This is the fixed base of a floor-standing welding robot. Heights are from the floor, on the vertical swivel axis.

- Floor: four M16 anchors with 30 mm washers on a 460 mm circle, tightened from above. The foot stays inside a 450 mm square.
- Swivel drive: a carrier disc of 295.9 mm diameter rests at 738 mm, held by twelve M8 screws on a 276 mm circle. The drive below it lies within a 251 mm circle and reaches down to 517 mm.
- A table of 296 mm diameter turns between 790 and 805 mm. The turret above it has its underside at 805 mm. At the swivel's zero, a mark on the turret's rim at 810 mm faces the front, over a corner of the foot, and needs its fellow on the column.
- Two flat plates, 128 × 210 mm, close openings centred at 300 and 570 mm on one side, with M5 screws at 110 × 192 mm. Parts behind the lower plate need 80 × 164 mm.
- Load: 1 kN down, 1.5 kN m overturning, 360 N m about the axis.
- Spatter and grinding dust; 400 a year.

The column stands still, so weight does no harm and grey iron suits it. Sand casting gives the tube, foot, inner ledge and plate recesses in one pour.

The tube is 320 mm across with a 7 mm wall. At the 90 mm wide openings 1.5 kN m gives about 4 MPa, so strength doesn't set the wall. The top is milled at 803 mm, 2 mm under the turret.

The anchors fall within the 390 mm foot, so each corner has a pocket open from above. Its 31 mm spot face lets a 30 mm washer lie flat. A ledge with a 252 mm bore carries the disc, and leaves 0.5 mm a side round the hanging drive. Left as cast, a bore of this size can come out 2 mm too small; at 250 mm it would be 1 mm too tight for the drive to pass. So it is cored at 248 mm, and turned to 252 mm in one set-up with the disc's seat.

The plates need flat seats on a round tube. They lie in recesses milled 146 mm from the axis. The wall there is poured 10 mm thick and milled to 8 mm. It freezes later than the 7 mm tube, a step that grey iron bears, and it is tapped through for M5.

CAD program (FreeCAD, mm):

```python
"""Column."""

import math
import FreeCAD as App
import Part
from FreeCAD import Vector

TURRET_Z = 805  # underside of the turret
DRAFT = math.tan(math.radians(1.2))
STOCK = 2  # on the machined faces of castings
PRINT = 25  # length of core prints
EDGE_BREAK = 0.5
PITCH = {8: 1.25}
Z = Vector(0, 0, 1)


def sin(a):
    return math.sin(math.radians(a))


def cos(a):
    return math.cos(math.radians(a))


def around(z, pcd, angles):
    """Points on a bolt circle round the Z axis."""
    return [Vector(pcd / 2 * cos(a), pcd / 2 * sin(a), z) for a in angles]


def spun(profile):
    """A body of revolution from (diameter, height) points."""
    points = [Vector(d / 2, 0, h) for d, h in profile]
    return Part.Face(Part.makePolygon(points + points[:1])).revolve(Vector(0, 0, 0), Z, 360)


def outline(corners):
    """A closed wire from corner points, each with its radius."""
    arcs, ends = [], []
    for k, (here, r) in enumerate(corners):
        back = (corners[k - 1][0] - here).normalize()
        on = (corners[(k + 1) % len(corners)][0] - here).normalize()
        half = back.getAngle(on) / 2
        start, end = here + back * (r / math.tan(half)), here + on * (r / math.tan(half))
        ends.append((start, end))
        if r:
            middle = here + (back + on).normalize() * (r / math.sin(half) - r)
            arcs.append(Part.Arc(start, middle, end).toShape())
        else:
            arcs.append(None)
    edges = []
    for k, arc in enumerate(arcs):
        if arc:
            edges.append(arc)
        edges.append(Part.LineSegment(ends[k][1], ends[(k + 1) % len(ends)][0]).toShape())
    return Part.Wire(edges)


def prism(z0, z1, corners):
    """An upright block from (x, y, radius) corners."""
    return Part.Face(outline([(Vector(x, y, z0), r) for x, y, r in corners])).extrude(Z * (z1 - z0))


def drafted(parting, end, z, wide, high, r):
    """A rounded block along X, centred on z, that is widest at the parting."""
    wires = []
    for x in sorted((parting, end)):
        less = abs(x - parting) * DRAFT
        v, h = wide / 2 - less, high / 2 - less
        wires.append(outline([(Vector(x, i * v, z + j * h), r) for i, j in ((-1, -1), (1, -1), (1, 1), (-1, 1))]))
    return Part.makeLoft(wires, True, True)


def gable(high, span=400):
    """Room below two faces that fall from a ridge along Y by the draft."""
    low = high - span * DRAFT
    points = [Vector(x, -600, z) for x, z in ((-span, -100), (span, -100), (span, low), (0, high), (-span, low))]
    return Part.Face(Part.makePolygon(points + points[:1])).extrude(Vector(0, 1200, 0))


BLEND = 5
COLUMN_D, COLUMN_WALL, COLUMN_MOUTH, COLUMN_TOP = 320, 7, 304, TURRET_Z - 2
COLUMN_TURN = -45  # its foot stands with a corner to the front
FOOT, FOOT_HEIGHT, FOOT_WALL, LUG = 390, 130, 8, 22  # square skirt, and the plate under each anchor
POCKET_BACK, POCKET_WIDE, POCKET_MOUTH = 186, 66, 140
ANCHOR_PCD, ANCHOR_HOLE = 460, 18  # four M16 anchors
ANCHORS, ANCHOR_SEAT = around(0, ANCHOR_PCD, (45, 135, 225, 315)), (31, 21)  # the spot face for each washer, ISO 7089 M16, with room for an anchor that stands off centre: diameter, height
CARRIER_Z = 738
CARRIER_D = 296
LEDGE, LEDGE_BORE, LEDGE_PCD = 24, 252, 276
PANEL_X, PANEL_Z, PANEL, PANEL_SCREWS, PANEL_WINDOW = -146, 300, (128, 210), (110, 192), (90, 172)  # the connector panel lies in a recess
PANEL_WALL = 8  # once milled; it is poured thicker by STOCK
SERVICE_Z = 570  # a like opening, to belt, motor and switches
PANEL_SEAT = (PANEL[0] + 24, PANEL[1] + 6)  # milled into the floor of each recess


def foot_plan(less=0):
    """The skirt: a square with a pocket for an anchor at each corner."""
    half, out = FOOT / 2 - less, []
    for k, a in enumerate((45, 135, 225, 315)):
        mouth = half * math.sqrt(2) - POCKET_MOUTH / 2
        local = [(mouth, -POCKET_MOUTH / 2 + less / 3), (POCKET_BACK - less, -POCKET_WIDE / 2 - less / 3), (POCKET_BACK - less, POCKET_WIDE / 2 + less / 3), (mouth, POCKET_MOUTH / 2 - less / 3)]
        out += [(r * cos(a) - t * sin(a), r * sin(a) + t * cos(a), 6) for r, t in local]
        if k % 2 == 0:
            out.append((0, (half + 3) * (1 - k), 0))
    return out


inside, half = COLUMN_D - 2 * COLUMN_WALL, FOOT / 2
lugs = [(half - 1, half - 1, 30), (0, half + 3, 0), (1 - half, half - 1, 30), (1 - half, 1 - half, 30), (0, -half - 3, 0), (half - 1, 1 - half, 30)]

# Skin
skin = Part.makeCylinder(COLUMN_D / 2, COLUMN_TOP - 100, Vector(0, 0, 100))
skin = skin.fuse(prism(-20, 150, foot_plan()).common(gable(FOOT_HEIGHT + 2)))
blend = [e for e in skin.Edges
         if e.BoundBox.ZMax < FOOT_HEIGHT + 10
         and all(abs(math.hypot(v.X, v.Y) - COLUMN_D / 2) < 0.01 for v in e.Vertexes)]
skin = skin.makeFillet(BLEND, blend)
skin = skin.fuse(prism(-20, 40, [(x * 0.995, y * 0.995, r) for x, y, r in lugs]).common(gable(LUG + 4)))
for z in (PANEL_Z, SERVICE_Z):
    skin = skin.cut(drafted(-170, PANEL_X - STOCK, z, 180, PANEL[1] + 14, 8))

# Core
core = spun([(0, -2 * PRINT), (inside, -2 * PRINT), (inside, CARRIER_Z - LEDGE - 6), (LEDGE_BORE - 2 * STOCK, CARRIER_Z - LEDGE),
             (LEDGE_BORE - 2 * STOCK, CARRIER_Z + STOCK), (CARRIER_D - 2 * STOCK, CARRIER_Z + STOCK), (CARRIER_D - 2 * STOCK, CARRIER_Z + 10),
             (COLUMN_MOUTH, CARRIER_Z + 14), (COLUMN_MOUTH, COLUMN_TOP + PRINT), (0, COLUMN_TOP + PRINT)])
core = core.fuse(prism(-PRINT, 150, foot_plan(FOOT_WALL)).common(gable(FOOT_HEIGHT + 2 - COLUMN_WALL)))
for z in (PANEL_Z, SERVICE_Z):
    core = core.cut(drafted(-170, PANEL_X + PANEL_WALL, z, 180, PANEL[1] + 28, 8))
    core = core.fuse(drafted(-120, PANEL_X - PRINT, z, PANEL_WINDOW[0], PANEL_WINDOW[1], 10))

column = skin.cut(core)

# Machined faces
column = column.cut(Part.makeBox(FOOT + 110, FOOT + 110, 50, Vector(-FOOT / 2 - 55, -FOOT / 2 - 55, -50)))
# turned in one set-up with the seat, so that the drive passes
column = column.cut(spun([(0, CARRIER_Z - LEDGE - 1), (LEDGE_BORE, CARRIER_Z - LEDGE - 1), (LEDGE_BORE, CARRIER_Z - EDGE_BREAK),
                          (LEDGE_BORE + 2 * EDGE_BREAK, CARRIER_Z), (CARRIER_D, CARRIER_Z), (CARRIER_D, CARRIER_Z + 13), (0, CARRIER_Z + 13)]))
for z in (PANEL_Z, SERVICE_Z):
    column = column.cut(Part.makeBox(4, PANEL_SEAT[0], PANEL_SEAT[1], Vector(PANEL_X - 4, -PANEL_SEAT[0] / 2, z - PANEL_SEAT[1] / 2)))
for p in ANCHORS:
    column = column.cut(Part.makeCylinder(ANCHOR_SEAT[0] / 2, 5, p + Z * ANCHOR_SEAT[1]))

# Holes
holes = [Part.makeCylinder(ANCHOR_HOLE / 2, LUG + 4.5, p - Z) for p in ANCHORS]
drill = 8 - PITCH[8]
tapped = spun([(0, 1), (8, 1), (8, -17), (drill, -17), (drill, -17 - 2 * PITCH[8]), (0, -17 - 2 * PITCH[8] - 0.18 * drill)])
holes += [tapped.translated(p) for p in around(CARRIER_Z, LEDGE_PCD, range(15, 375, 30))]
for z in (PANEL_Z, SERVICE_Z):
    for i, j in ((1, 1), (-1, 1), (-1, -1), (1, -1)):
        mouth = Vector(PANEL_X - 1, i * PANEL_SCREWS[0] / 2, z + j * PANEL_SCREWS[1] / 2)
        holes.append(Part.makeCylinder(5 / 2, PANEL_WALL + 1.5, mouth, Vector(1, 0, 0)))

# A dimple. At an axis's zero two of them face each other across its seam, and tell in which turn of the motor the encoder's stored zero lies.
zero_mark = spun([(0, 1), (2, 1), (2, -1.5), (0, -2.1)])
zero_mark.Placement = App.Placement(around(COLUMN_TOP - 5, COLUMN_D, [-COLUMN_TURN])[0],
                                    App.Rotation(Z, Vector(cos(-COLUMN_TURN), sin(-COLUMN_TURN), 0)))
holes.append(zero_mark)
for hole in holes:
    column = column.cut(hole)

# Outer edges of the foot and of the top
rims = []
for f in column.Faces:
    if f.BoundBox.ZMax < 0.01 or f.BoundBox.ZMin > COLUMN_TOP - 0.01:
        rims += f.OuterWire.Edges
column = column.makeChamfer(EDGE_BREAK, rims)

PANEL_STEPS = [Vector(PANEL_X - STOCK, 0, z + s * PANEL_SEAT[1] / 2) for z in (PANEL_Z, SERVICE_Z) for s in (1, -1)]  # the middle of each seat's end
mouths = [e for e in column.Edges if isinstance(e.Curve, Part.Circle) and abs(2 * e.Curve.Radius - ANCHOR_HOLE) < 0.01]
seats = [e for e in column.Edges if isinstance(e.Curve, Part.Ellipse)
         and any(math.hypot(e.Curve.Center.x - p.x, e.Curve.Center.y - p.y) < 0.1 for p in ANCHORS)]
steps = [e for e in column.Edges if isinstance(e.Curve, (Part.Line, Part.LineSegment))
         and any((e.CenterOfMass - p).Length < 0.1 for p in PANEL_STEPS)]
column = column.makeChamfer(EDGE_BREAK, mouths + seats + steps)  # the rims of the spot faces are filed

result = column
Part.show(result)
```
